This part carries a servo motor's rotor and drives a feed screw. Stations: mm behind the mounting face.

- Output: 1:10 taper, 32 mm at -22, to -80; M20 x 1.5 to -102; key 7 x 7 x 25 centred at -45, its floor 10.5 from the axis.
- Lip seal for 35 mm, -0.8 to 5.2.
- Ball bearings: 40 bore, 10.5 to 28.5, locating, circlip in front; 30 bore, 304 to 320.
- Brake hub: 47 bore, 62 to 76, shrunk on.
- Rotor: plates of 40 bore (94 to 100) and 36 bore (244 to 250), pressed on; between them sheets of 38 bore with a 4 mm tab reaching in to radius 17.8, in line with the key.
- Encoder coupling: 4 mm slot at 90° to the key; its tongue enters the end at 328 by 4.75.
- Loads: 66 N m; 4,400 N across at -45; 1,300 N along; 2,000 rpm.
- 3,000 a year.

Everything slides on from one end or the other, so the diameters fall both ways from a 52 mm collar between 76 and 94. The hub and front bearing come from the front, the rotor and rear bearing from the rear.

The highest plain bending stress is at the 35 mm shoulder at 5.5: 4,400 N x 50.5 mm on 4,209 mm³ gives 53 MPa. Its corner is drawn sharp, which about triples that to 160; it must get a radius of 0.4, which only about doubles it. As the shaft turns under this load, the sharp circlip groove, 37.5 mm across, is then worse: 4,400 N x 55.5 mm on 5,177 mm³ gives 47 MPa, and a notch factor of about 3 makes that 140. C45 endures some 200 MPa in rotating bending at this size, so with that radius it holds with about 1.4 in hand, and its surface can be hardened where the seal runs. It is turned on centres, and taper, seal track and seats are ground.

The seats are oversize by 0.01 for the bearings, 0.04 for the rotor plates and 0.05 for the hub. Between the plates the shaft is 37.96, so the sheets slide freely and only the plates need force. A 4.1 mm groove takes the tab and runs out over the 35 mm tail, so the tab can enter from the rear.

The keyway's round ends lie beyond the square key. The encoder slot is 5.5 deep, which leaves the tongue room to float.

The part in build123d (millimetres):

```python
"""Shaft."""

import math
from build123d import *

FRONT_END = 80
RING_T = 20
STACK_L = 144
STACK_START = FRONT_END + RING_T
STACK_END = STACK_START + STACK_L
LEAD_IN = 0.5
FRONT_BEARING, FRONT_BEARING_Z = (40, 80, 18), 10.5  # 6208, locates the shaft
REAR_BEARING, REAR_BEARING_Z = (30, 62, 16), 304  # 6206, floats
LIP_SEAL = (35, 52, 6)  # its spring side faces the machine's oil
SHAFT_TIP = -102
THREAD_D = 20
THREAD_RELIEF_D = 17.8
THREAD_RELIEF_W = 3
TAPER_D, TAPER_START, TAPER_END = 32, -80, -22
TAPER_SMALL_D = TAPER_D - (TAPER_END - TAPER_START) / 10
SEAL_CONE = (-7, -3.5)
JOURNAL_START = 5.5
KEY_W, KEY_L, KEY_Z, KEY_FLOOR = 7, 25, -45, 10.5
KEYWAY_W, KEYWAY_CORNER = KEY_W - 0.03, 3  # P9
KEYWAY_L = KEY_L + 2 * KEYWAY_CORNER + 0.2  # its round ends lie beyond the square key
CENTRE_D = 6.5
HUB_SHRINK, PLATE_GRIP, BEARING_GRIP = 0.05, 0.04, 0.01  # interference of the brake hub, the rotor plates and the inner rings (k5)
NECK_D, HUB_BORE, COLLAR_D, TAIL_D, STUB_D = 46.5, 47, 52, 35, 20
FRONT_PLATE_BORE, CORE_BORE, END_PLATE_BORE, CORE_PLAY = 40, 38, 36, 0.04  # stepped, so that both plates grip only in the last 6 mm
TAB_W = 4
TAB_WAY_W = 4.1
TAB_WAY_FLOOR = 17.6
TAB_WAY_CORNER = 1.5
JOURNAL_D, REAR_JOURNAL_D = FRONT_BEARING[0] + BEARING_GRIP, REAR_BEARING[0] + BEARING_GRIP
HUB_SEAT_D, CORE_SEAT_D = HUB_BORE + HUB_SHRINK, CORE_BORE - CORE_PLAY
FRONT_LAND_D, REAR_LAND_D = FRONT_PLATE_BORE + PLATE_GRIP, END_PLATE_BORE + PLATE_GRIP
SHAFT_END, DRIVE_SLOT_W, DRIVE_SLOT_DEPTH = 328, 4, 5.5
FRONT_CLIP = dict(groove=37.5, slot=1.85, t=1.75, lug=6, back=4.4, hole=2.5, wide=5, gap=5.6)  # DIN 471 40
END_PLATE_T = 6
CORE_START, CORE_END = STACK_START - END_PLATE_T, STACK_END + END_PLATE_T
HUB_Z, HUB_L = 62, 14


def station(z):
    """The plane across the shaft at z."""
    return Plane.XY.offset(z)


def half_section(points):
    """What a revolve about z turns: points are radius and z."""
    with BuildSketch(Plane.XZ) as section:
        Polygon(*points, align=None)
    return section.sketch


FRONT_BEARING_END = FRONT_BEARING_Z + FRONT_BEARING[2]


def step_up(low, high, z):
    """A shoulder at z from one diameter to a larger one, with its lead-in."""
    return [(low / 2, z), (high / 2 - LEAD_IN, z), (high / 2, z + LEAD_IN)]


def step_down(high, low, z):
    return [(high / 2, z - LEAD_IN), (high / 2 - LEAD_IN, z), (low / 2, z)]


CORE_SEATS = [  # front plate, packs, end plate; a cone leads onto each
    (FRONT_LAND_D / 2, STACK_START - 1.2), (CORE_SEAT_D / 2, STACK_START - 0.2), (CORE_SEAT_D / 2, STACK_END - 2),
    (REAR_LAND_D / 2, STACK_END - 1), (REAR_LAND_D / 2, CORE_END), (TAIL_D / 2, CORE_END + 2),
]
TAB_WAY = (STACK_START - 2, CORE_END + 5)  # it runs out over the tail
SHAFT_FRONT = [  # from the tip to the collar
    (THREAD_D / 2 - 1.2, SHAFT_TIP), (THREAD_D / 2, SHAFT_TIP + 1.2),
    (THREAD_D / 2, TAPER_START), (TAPER_SMALL_D / 2 - LEAD_IN, TAPER_START), (TAPER_SMALL_D / 2 + LEAD_IN / 20, TAPER_START + LEAD_IN),
    (TAPER_D / 2, TAPER_END), (TAPER_D / 2, SEAL_CONE[0]), (LIP_SEAL[0] / 2, SEAL_CONE[1]),
    *step_up(LIP_SEAL[0], JOURNAL_D, JOURNAL_START),
    *step_up(JOURNAL_D, NECK_D, FRONT_BEARING_END),
    (NECK_D / 2, HUB_Z - 2), (HUB_SEAT_D / 2, HUB_Z - 1),
    *step_up(HUB_SEAT_D, COLLAR_D, HUB_Z + HUB_L),
]
SHAFT_REAR = [  # from the collar to the encoder's end
    *step_down(COLLAR_D, FRONT_LAND_D, CORE_START), *CORE_SEATS,
    *step_down(TAIL_D, REAR_JOURNAL_D, REAR_BEARING_Z),
    *step_down(REAR_JOURNAL_D, STUB_D, REAR_BEARING_Z + REAR_BEARING[2] + 1),
    *step_down(STUB_D, 0, SHAFT_END)[:2],
]
CENTRE_DEPTH = CENTRE_D / 2 / math.tan(math.radians(30))

with BuildPart() as shaft:
    revolve(half_section([(0, SHAFT_TIP + CENTRE_DEPTH), (CENTRE_D / 2, SHAFT_TIP), *SHAFT_FRONT, *SHAFT_REAR, (CENTRE_D / 2, SHAFT_END), (0, SHAFT_END - CENTRE_DEPTH)]), Axis.Z)
    for floor, width, z in ((THREAD_RELIEF_D, THREAD_RELIEF_W, TAPER_START), (FRONT_CLIP["groove"], FRONT_CLIP["slot"], FRONT_BEARING_Z)):
        with BuildSketch(station(z)):
            Circle(COLLAR_D / 2)
            Circle(floor / 2, mode=Mode.SUBTRACT)
        extrude(amount=-width, mode=Mode.SUBTRACT)
    with BuildSketch(Plane.YZ.offset(KEY_FLOOR)):
        with Locations((0, KEY_Z)):
            RectangleRounded(KEYWAY_W, KEYWAY_L, KEYWAY_CORNER)
    extrude(amount=KEY_W, mode=Mode.SUBTRACT)
    with BuildSketch(Plane.YZ.offset(TAB_WAY_FLOOR)):
        with Locations((0, sum(TAB_WAY) / 2)):
            RectangleRounded(TAB_WAY_W, TAB_WAY[1] - TAB_WAY[0], TAB_WAY_CORNER)
    extrude(amount=TAB_W, mode=Mode.SUBTRACT)
    with Locations((0, 0, SHAFT_END)):  # the slot that drives the encoder
        Box(DRIVE_SLOT_W, STUB_D + 2, 2 * DRIVE_SLOT_DEPTH, mode=Mode.SUBTRACT)

result = shaft.part
```
